- Clear cover for the flash of a pocket drone's camera, 50,000 a year.
- Sits in a 3.5 mm hole through a 1.1 mm ABS wall, put in from behind, where the hole has a 0.2 mm chamfer. Datum: hole axis and the wall's inner face.
- The hole's outer mouth widens to 4.4 mm over the last 0.45 mm.
- A flash LED, 4 × 4 mm, is stuck on the window's back.
- Inside, the nearest neighbour is a wall 3.8 mm from the axis.
- It must not be pushed out or in by a finger, and must not stand proud of the face.

Light has to pass and a finger must not push it in, so the window is a clear PC plug with a flange, moulded in a polished tool. The spigot is 3.4 mm across, 0.05 mm clear all round, and 1.1 mm long, so it ends flush with the outer face. A 0.3 mm radius rounds its front edge.

The flange is 4.8 mm across and 0.9 mm thick. It stops the window from coming out through the hole and gives a ring 0.45 mm wide, outside the hole's chamfer, for the adhesive that holds it against a push from outside. Its flat back takes the LED. Parting and gate lie at the flange, so the gate's mark is hidden inside the housing and the front stays clear.

The part in FreeCAD (millimetres):

```python
"""Flash window."""

import FreeCAD as App
import Part
from FreeCAD import Vector

CAMERA_WALL = 1.1
FLASH_D = 3.4
FLANGE_T = 0.9

r = FLASH_D / 2
flange = Part.makeCylinder(r + 0.7, FLANGE_T, Vector(0, 0, -FLANGE_T))
window = flange.fuse(Part.makeCylinder(r, CAMERA_WALL)).removeSplitter()
top_edges = [e for e in window.Edges if abs(e.CenterOfMass.z - CAMERA_WALL) < 1e-4]
window = window.makeFillet(0.3, top_edges)

result = window
Part.show(result)
```
